- Rolling body of a sewer camera. It carries the panning head and keeps its electronics dry at 10 m depth.
- Datum: where the pan axis (y) crosses the roll axis (x forward).
- Rear bearing unit: a stepped spigot, 57.2 mm across from x −95 to −88.6 and 56 mm from there to −83, with a 53.5 x 1.5 O-ring near its front. M3 radial screws at x −90.7, top and bottom.
- Behind the head: a 54 mm round circuit board, and a 12 mm pan motor, 31 mm long, lying across at x −56.
- Gears, module 0.5: 24 teeth at x −56, 76 at x −31, 48 on the pan axis, outside the right arm. The head's wires pass outside the left one.
- Head: 50 mm wide, reaches 44 mm back at full pan. It turns in two 12 x 18 x 4 bearings.
- Screwed side plates close both flanks.
- Pan stop: a 3 x 14 mm pin through the left arm at x 19.5, on the roll axis's level, runs in a slot in the head's side and stops it just past 135° each way.
- M6 fill valve for the chamber, on top at x −55, y −12 (y to the left), its 12 mm head sunk 2.5 mm.
- Must roll freely within a 65 mm radius.
- 300 a year.

The chamber, the bearing seats and the gear centres all have to agree, so the fork is one piece of 6061, milled from solid.

The gap is 51 mm wide, 0.5 mm clear of the head on each side. It starts at x −46, 2 mm behind the head's farthest reach. The dry chamber, 55 mm in bore, ends at x −48.5 and leaves a 2.5 mm wall.

Each arm is 12.5 mm thick. From outside it takes a 5 mm deep pocket, then the pan bearing and the shaft seal. The pockets are alike: gears run in the right one and wires in the left one.

At the rear the bore opens to 57.2 mm past the radial screws, so that the O-ring, about 56.5 mm when free, slides by their holes without being cut. The body is 66 mm high and tapers to round tips. Its corners stay about 51 mm from the roll axis.

CAD program (CadQuery, mm):

```python
"""Camera fork. The origin lies on the roll axis, 117 mm behind the pan axis: x here is the brief's x + 117."""

from math import acos, atan2, cos, hypot, pi, sin, tan
import cadquery as cq

PAN_SEAT = 17.99
PIN_GLAND_D = 15
FORK_FROM = 22
CHEEK_FROM = 36
CROTCH_X = 71
PAN_X = 117
FORK_H = 33
FORK_HALF = 38
FORK_GAP = 25.5
TIP_R = 24
CHEEK_T = 4
FORK_BEVEL = 5
CAVITY_D = 56
CAVITY_END = 68.5
PILOT_END = 34
RADIAL_SCREW_X = 26.3
FORK_MOUTH_D, FORK_MOUTH_END = 57.2, 28.6  # wide enough for the O-ring to pass the screw holes untouched
FINE_MODULE = 0.5
FINE_PINION = 24
FINE_IDLER = 76
FINE_GEAR = 48
PAN_IDLER_X = PAN_X - (FINE_IDLER + FINE_GEAR) * FINE_MODULE / 2
PAN_MOTOR_X = PAN_IDLER_X - (FINE_IDLER + FINE_PINION) * FINE_MODULE / 2
TRAIN_FLOOR = 32
PAN_PAD = 33
MICRO_EAR = 9.5
TRAIN = ((PAN_MOTOR_X, 0, 13), (PAN_IDLER_X, 0, 20), (PAN_X, 0, 13), (PAN_IDLER_X, 0, 20))
PAN_STOP_R = 19.5
FINE_GROOVE_W = 1.4
FINE_GROOVE_DEPTH = 0.75
FINE_OFFSET = 1.7
CHEEK_SCREWS = [(x, s * z) for x, z in ((42, 11), (64, 26), (107, 21)) for s in (-1, 1)]
PITCH = {2: 0.4, 2.5: 0.45, 3: 0.5, 4: 0.7, 5: 0.8, 6: 1}  # ISO 261 coarse threads
SIDES = (-1, 1)
X, Y, Z = cq.Vector(1, 0, 0), cq.Vector(0, 1, 0), cq.Vector(0, 0, 1)


def seat(point, out):
    """A place whose z axis points along out."""
    return cq.Location(cq.Plane(origin=point, xDir=Y if abs(out.x) else X, normal=out))


def both_sides(points, y):
    return [seat((x, side * y, z), Y * side) for side in SIDES for x, z in points]


RADIAL_SCREWS = [seat((RADIAL_SCREW_X, 0, s * FORK_H), Z * s) for s in (-1, 1)]
CAMERA_VALVE_SEAT = seat((62, -12, FORK_H), Z)
MICRO_SCREWS = [seat((PAN_MOTOR_X, -TRAIN_FLOOR, s * MICRO_EAR), Y * -1) for s in (-1, 1)]
PAN_IDLER = seat((PAN_IDLER_X, -TRAIN_FLOOR, 0), Y * -1)
PAN_STOP = seat((PAN_X + PAN_STOP_R, FORK_HALF, 0), Y)


def polar(r, angle, u=0, v=0):
    return (u + r * cos(angle), v + r * sin(angle))


def belt(y, *circles, grow=0):
    """The outline, at y, of a belt laid anticlockwise round circles (x, z, r)."""
    leaves = [
        atan2(b[1] - a[1], b[0] - a[0]) - acos((a[2] - b[2]) / hypot(b[0] - a[0], b[1] - a[1]))
        for a, b in zip(circles, circles[1:] + circles[:1])
    ]
    path = cq.Workplane("XZ", origin=(0, y, 0))
    for k, (u, v, r) in enumerate(circles):
        sweep = (leaves[k] - leaves[k - 1]) % (2 * pi)
        start, middle, end = [polar(r + grow, leaves[k - 1] + part * sweep, u, v) for part in (0, 0.5, 1)]
        path = path.lineTo(*start) if k else path.moveTo(*start)
        path = path.threePointArc(middle, end)
    return path.close()


def holes(places, *steps):
    """Cutters for stepped holes. A step is (diameter, depth) or (diameter, depth, chamfer at its mouth)."""
    corners, top = [(0, 0)], 0
    for d, depth, *lead_in in steps:
        corners += [(d / 2 + lead_in[0], top), (d / 2, top - lead_in[0])] if lead_in else [(d / 2, top)]
        top = -depth
        corners.append((d / 2, top))
    corners.append((0, top))
    cutter = cq.Workplane("XZ").polyline(corners).close().revolve(360, (0, 0), (0, 1)).val()
    return cq.Workplane("XY").newObject([cutter.moved(place) for place in places])


def tapped(places, d, engaged):
    """Blind threads for screws that go in by engaged, with room for the tap's lead."""
    return holes(places, (d, engaged + 1.6 * PITCH[d]), (d - PITCH[d], engaged + 3.2 * PITCH[d]))


def countersunk(places, d, depth):
    """Clearance holes for ISO 10642 heads."""
    clear = {2: 2.2, 2.5: 2.7, 3: 3.4, 4: 4.5, 5: 5.5}[d]
    return holes(places, (clear, depth, (2.24 * d - clear) / 2))


def fork_side():
    """The side of fork and cheeks: level to the crotch, then tapering to a round tip."""
    tangent = atan2(FORK_H, CROTCH_X - PAN_X) - acos(TIP_R / hypot(FORK_H, CROTCH_X - PAN_X))
    lean = pi / 2 - tangent
    reach = 80 * tan(lean / 2)
    bend_x, bend_z = CROTCH_X + reach * cos(lean), FORK_H - reach * sin(lean)
    tip_x, tip_z = polar(TIP_R, tangent, PAN_X)
    return (
        cq.Workplane("XZ")
        .moveTo(CHEEK_FROM, -FORK_H)
        .lineTo(CROTCH_X - reach, -FORK_H)
        .tangentArcPoint((bend_x, -bend_z), relative=False)
        .lineTo(tip_x, -tip_z)
        .threePointArc((PAN_X + TIP_R, 0), (tip_x, tip_z))
        .lineTo(bend_x, bend_z)
        .tangentArcPoint((CROTCH_X - reach, FORK_H), relative=False)
        .lineTo(CHEEK_FROM, FORK_H)
        .close()
    )


wide = FORK_HALF + CHEEK_T
bevelled = (
    cq.Workplane("XY")
    .box(CROTCH_X - FORK_FROM, 2 * wide, 2 * FORK_H, centered=(False, True, True))
    .edges("|Z")
    .chamfer(FORK_BEVEL)
    .translate((FORK_FROM, 0, 0))
)
gap = cq.Workplane("XY", origin=(CROTCH_X, 0, 0)).box(
    PAN_X + TIP_R - CROTCH_X, 2 * FORK_GAP, 2 * FORK_H, centered=(False, True, True)
)
fork = (
    cq.Workplane("YZ", origin=(FORK_FROM, 0, 0))
    .rect(2 * wide, 2 * FORK_H)
    .extrude(CHEEK_FROM - FORK_FROM)
    .edges("|X")
    .chamfer(CHEEK_T)
    .faces("<X")
    .edges()
    .chamfer(0.8)
    .intersect(bevelled)
    .union(fork_side().extrude(FORK_HALF, both=True))
    .cut(gap)
)
fork = fork.cut(
    holes(
        [seat((FORK_FROM, 0, 0), X * -1)],
        (FORK_MOUTH_D, FORK_MOUTH_END - FORK_FROM),
        (CAVITY_D, PILOT_END + 1 - FORK_FROM, 0.45),
        (CAVITY_D - 1, CAVITY_END - FORK_FROM),
    )
)
for side in SIDES:
    pocket = belt(side * PAN_PAD, *TRAIN).extrude(-side * (FORK_HALF - PAN_PAD))
    motor_pocket = belt(side * TRAIN_FLOOR, *TRAIN[:2]).extrude(-side * (PAN_PAD - TRAIN_FLOOR))
    groove_floor = side * (FORK_HALF - FINE_GROOVE_DEPTH)
    groove = (
        belt(groove_floor, *TRAIN, grow=FINE_OFFSET + FINE_GROOVE_W / 2)
        .extrude(-side * FINE_GROOVE_DEPTH)
        .cut(belt(groove_floor, *TRAIN, grow=FINE_OFFSET - FINE_GROOVE_W / 2).extrude(-side * FINE_GROOVE_DEPTH))
    )
    fork = fork.cut(pocket).cut(motor_pocket).cut(groove)
fork = (
    fork.cut(holes(both_sides([(PAN_X, 0)], PAN_PAD), (PAN_SEAT, 4, 0.3), (PIN_GLAND_D, 6.8), (12.2, PAN_PAD - FORK_GAP)))
    .cut(holes(both_sides([(PAN_MOTOR_X, 0)], TRAIN_FLOOR), (12.1, 7)))
    .cut(holes([PAN_IDLER], (4.1, 5, 0.3)))
    .cut(holes([PAN_STOP], (3, FORK_HALF - FORK_GAP)))
    .cut(holes(MICRO_SCREWS, (2, 4.7), (2 - PITCH[2], 8)))
    .cut(tapped(both_sides(CHEEK_SCREWS, FORK_HALF), 2, 4))
    .cut(countersunk(RADIAL_SCREWS, 3, 6))
    .cut(holes([CAMERA_VALVE_SEAT], (13, 2.5), (6, 12)))
)

result = fork
```
